A hydraulic valve block hangs under a crane boom, in a guard with a bent floor and two alike sides. Design the side. Datum: the rear fixing thread; x forward, z up.

- Boom cheeks, 100 mm over their outer faces, have M8 threads at (0, 0) and (210, 0).
- Floor, 4 mm thick and 100 mm wide: its outer face runs at z −135 from x −30 to 210, rises at 45° to (243, −102), then goes straight up to z −9.
- A ring round the boom's mouth starts at x 233 and z +1, and stands 5 mm out from the cheeks.
- Valve block, 4.2 kg, on the floor. On one side are 10 mm override buttons at x 65, 115 and 165, 25 and 65 mm above the floor's upper face. On the other, six hoses leave between x 55 and 175, 55 mm up.
- Buttons must be reachable with the guard on.
- It takes knocks from work platforms.
- 40 a year.

Knocks matter more here than the valve's weight, so I take 4 mm S355, laser cut flat and welded to the floor.

The outline follows the floor's path but stands 4 mm below it and 2 mm in front. Below, that ledge gives the fillet weld a place to lie. The 2 mm in front are too narrow for one, so the floor's upright end gets its 3 mm fillets on the inside. The top edge reaches 16 mm above the screws, and 9 mm holes take the M8 screws with some play.

The mouth's ring is wider than the boom cheeks and would hit a straight front edge. Above z −9 the edge therefore steps back to x 229, 4 mm clear of the ring.

One window of 170 × 80 mm serves both sides: on one the hoses pass out, on the other a finger reaches the buttons. So one shape does for both. Its lower edge is 22 mm above the floor's upper face and hides 2 mm of the lower buttons, which can still be pressed. The strip left below keeps the side stiff. Corners of 15 mm radius leave no notch in the plate, but they don't blunt the laser's edge. Hoses and fingers pass there, so the window's edges are rounded by 0.5 mm, as the least, on both faces before the side is welded.

The part in CadQuery (millimetres):

```python
"""Guard side. The origin is the boom's pivot pin, x points forward and y up; the rear fixing thread, the brief's datum, is at (905, 24)."""

import cadquery as cq

CLEAR = {3: 3.4, 4: 4.5, 5: 5.5, 6: 6.6, 8: 9, 10: 11, 12: 13.5, 16: 18, 20: 22}
OUTER_SPAN = (-560, 1138)
GUARD_T, GUARD_PATH, GUARD_TOP, GUARD_SCREWS = 4, ((875, -111), (1115, -111), (1148, -78), (1148, 15)), 40, ((905, 24), (1115, 24))
GUARD_WINDOW, GUARD_WINDOW_AT = (170, 80), (1020, -45)
GUARD_WINDOW_ROUND = 0.5  # at least, on both faces: hoses and fingers pass

(rear, bottom), (knee, _), (front, rise), _ = GUARD_PATH

# the two corners of the sloping front edge
knee_corners = cq.selectors.BoxSelector((knee + 1, bottom - 5, -1), (front + 3, rise - 3, GUARD_T + 1))

# the window's edges in the two faces
(window_x, window_y), (window_w, window_h) = GUARD_WINDOW_AT, GUARD_WINDOW
window_edges = cq.selectors.BoxSelector(
    (window_x - window_w / 2 - 1, window_y - window_h / 2 - 1, -1),
    (window_x + window_w / 2 + 1, window_y + window_h / 2 + 1, GUARD_T + 1),
)

window = (
    cq.Workplane("XY")
    .center(*GUARD_WINDOW_AT)
    .rect(*GUARD_WINDOW)
    .extrude(GUARD_T)
    .edges("|Z")
    .fillet(15)
)

side = (
    cq.Workplane("XY")
    .polyline([
        (rear, bottom - 4),
        (knee + 2, bottom - 4),
        (front + 2, rise - 4),
        (front + 2, 15),
        (OUTER_SPAN[1] - 4, 15),
        (OUTER_SPAN[1] - 4, GUARD_TOP),
        (rear, GUARD_TOP),
    ])
    .close()
    .extrude(GUARD_T)
    .edges("|Z")
    .edges(knee_corners)
    .fillet(10)
    .edges("|Z and (<X or >Y)")
    .fillet(5)
    .cut(window)
    .faces("|Z")
    .edges(window_edges)
    .fillet(GUARD_WINDOW_ROUND)
    .faces(">Z")
    .workplane(origin=(0, 0, 0))
    .pushPoints(GUARD_SCREWS)
    .hole(CLEAR[8])
)

result = side
```
